Behind the stator of a fan-cooled motor, a shield closes the frame against dust and hosing, carries the rear rotor bearing and holds the fan's cowl. Measured back from the frame's rear face, it fits a 117 mm frame bore and four M5 screws on a 142 mm circle, and takes a 47 x 14 mm ball bearing at 4 to 18 mm with a 2 mm wave washer (150 N) behind it, a 35 x 7 mm shaft seal at 22 to 29 mm, and a cowl of 159.2 mm inside diameter with four M4 screws at 10 mm, each 12 degrees from a frame screw. The fan starts at 33 mm and blows forward between shield and cowl, where the frame's fins leave four openings about 27 mm wide, at 45 degrees to the frame screws, that fingers must not get through; 2,500 a year.

The shield has to seal the motor in the middle and let air past at the edge. It is a closed cup with arms, die-cast in A380, as turning such a shape from solid would waste most of the metal.

The 116.96 mm spigot centres it in the frame. The bearing slides in its 47 mm seat, which ends at 18 + 2 = 20 mm, so the wave washer can push it forward and take up changes in length. The seal has its own seat behind, and the hub ends at 29 mm, 4 mm short of the fan.

Four lugs, 6 mm thick, take the frame screws. Four posts reach out to 159.08 mm diameter, carry the cowl and are tapped M4 from outside. Between them the air passes freely. Four 3 mm ribs at 45 degrees split the openings between the fins into gaps of (27 - 3) / 2 = 12 mm, still to be checked with a test finger.

The model, in CadQuery:

```python
"""Rear shield."""

from math import cos, radians, sin
import cadquery as cq

DIE_STOCK, DIE_DRAFT = 0.6, 1.5
SLIP = 0.04
FRAME_Z, FRAME_L, FRAME_D = 166, 136, 128
REAR_Z = FRAME_Z + FRAME_L
EAR_R = 71
EAR_W = 12
REAR_EAR_T = 6
MOTOR_SEAL, MOTOR_BEARING, MOTOR_BEARING_Z, WAVE_T = (20, 35, 7), (20, 47, 14), (150, 306), 2  # DIN 3760, 6204
SHIELD_SPIGOT = 4
REAR_SHIELD_L = 29
SEAL_STOP_D = 31
STATOR_STOP_D = 117  # the frame's bore, which the spigot enters
COWL_D = 161
COWL_T = 0.91
COWL_SCREW_Z = 312
COWL_SCREW_ANGLE = 78
BOX_TAP = 10


def polar(radius, angle):
    return radius * cos(radians(angle)), radius * sin(radians(angle))


def around(radius, count, start=0):
    return [polar(radius, start + k * 360 / count) for k in range(count)]


EARS = around(EAR_R, 4)
COWL_SCREW_FACES = [
    cq.Plane(origin=(*polar(COWL_D / 2, a), COWL_SCREW_Z - REAR_Z), xDir=(0, 0, 1), normal=(*polar(1, a), 0))
    for a in range(COWL_SCREW_ANGLE, 360, 90)
]


def outline(points):
    """A sketch through points (u, v) or (u, v, corner radius)."""
    corners = [p[:2] for p in points]
    sketch = cq.Sketch().polygon([*corners, corners[0]])
    for u, v, radius in (p for p in points if len(p) == 3):
        sketch = sketch.reset().vertices(cq.selectors.NearestToPointSelector((u, v, 0))).fillet(radius)
    return sketch.reset()


def revolved(points):
    """Revolves an outline of (r, z) about the Z axis."""
    return cq.Workplane("XZ").placeSketch(outline(points)).revolve(360, (0, 0, 0), (0, 1, 0))


def turned(profile):
    """Revolves what lies between the axis and a profile of (r, z)."""
    return revolved([(0, profile[0][1]), *profile, (0, profile[-1][1])])


def drafted(sketch, length, angle):
    """Extrudes a sketch with its sides leaning in."""
    return cq.Workplane("XY", origin=(0, 0, -DIE_STOCK)).placeSketch(sketch).extrude(length, taper=angle)


def rounded(width, length, radius, place_r, start=0):
    """Four rounded rectangles around the axis."""
    return cq.Sketch().parray(place_r, start, 360, 4).rect(width, length).reset().vertices().fillet(radius).reset()


REAR_SEAT = MOTOR_BEARING_Z[1] + MOTOR_BEARING[2] + WAVE_T - REAR_Z
REAR_STOP, REAR_SPIGOT_R, COWL_SEAT_R = REAR_SHIELD_L - MOTOR_SEAL[2], (STATOR_STOP_D - SLIP) / 2, COWL_D / 2 - COWL_T - 0.05
REAR_SHIELD_FRONT = [(REAR_SPIGOT_R - 0.5, -SHIELD_SPIGOT), (REAR_SPIGOT_R, 0.5 - SHIELD_SPIGOT), (REAR_SPIGOT_R, 0), (COWL_SEAT_R, 0)]
REAR_SHIELD_BORE = [(MOTOR_BEARING[1] / 2 + 0.5, 2), (MOTOR_BEARING[1] / 2, 2.5), (MOTOR_BEARING[1] / 2, REAR_SEAT)]
REAR_SEAL_SEAT = [(MOTOR_SEAL[1] / 2, REAR_STOP), (MOTOR_SEAL[1] / 2, REAR_SHIELD_L - 1.1), (MOTOR_SEAL[1] / 2 + 0.4, REAR_SHIELD_L)]  # DIN 3760


def rear_shield_blank():
    s, seal, seat, foot = DIE_STOCK, MOTOR_SEAL[1] / 2, MOTOR_BEARING[1] / 2, -SHIELD_SPIGOT - DIE_STOCK
    body = revolved([
        (seal - 0.4, REAR_SHIELD_L), (seal - 0.8, REAR_STOP + s), (SEAL_STOP_D / 2, REAR_STOP + s), (SEAL_STOP_D / 2 + 0.3, REAR_SEAT - s),
        (seat - 0.8, REAR_SEAT - s), (seat - 0.4, 2), (seat + 4, 2), (seat + 4.4, 12, 2), (REAR_SPIGOT_R - 3, 12, 3),
        (REAR_SPIGOT_R - 2.5, foot), (REAR_SPIGOT_R + s, foot), (REAR_SPIGOT_R + 0.8, -s), (FRAME_D / 2 - 1.5, -s), (FRAME_D / 2 - 3.5, 16, 6),
        (seat + 4, 16, 1.5), (seat + 3.7, 24, 1), (seal + 4.5, 24, 1), (seal + 4.2, REAR_SHIELD_L)])
    ears = drafted(rounded(21, EAR_W, 1, COWL_SEAT_R - 9.5), REAR_EAR_T + s, 3)
    posts = drafted(rounded(21, 9, 1.5, COWL_SEAT_R - 9.5, COWL_SCREW_ANGLE), 15, DIE_DRAFT)  # posts for the cowl
    guards = drafted(rounded(17, 3, 1, COWL_SEAT_R - 11, 45), REAR_EAR_T + s, DIE_DRAFT)  # keep fingers from the fan
    return body.union(ears).union(posts).union(guards)


blank = rear_shield_blank()
shield = (
    blank
    .intersect(turned([*REAR_SHIELD_FRONT, (COWL_SEAT_R, REAR_SHIELD_L)]))
    .cut(turned(REAR_SHIELD_BORE))
    .cut(turned(REAR_SEAL_SEAT))
    .cut(cq.Workplane("XY").pushPoints(EARS).circle(5.5 / 2).extrude(REAR_EAR_T))
)
for face in COWL_SCREW_FACES:
    shield = shield.cut(cq.Workplane(face).circle(4 / 2).extrude(-BOX_TAP))

result = shield
```
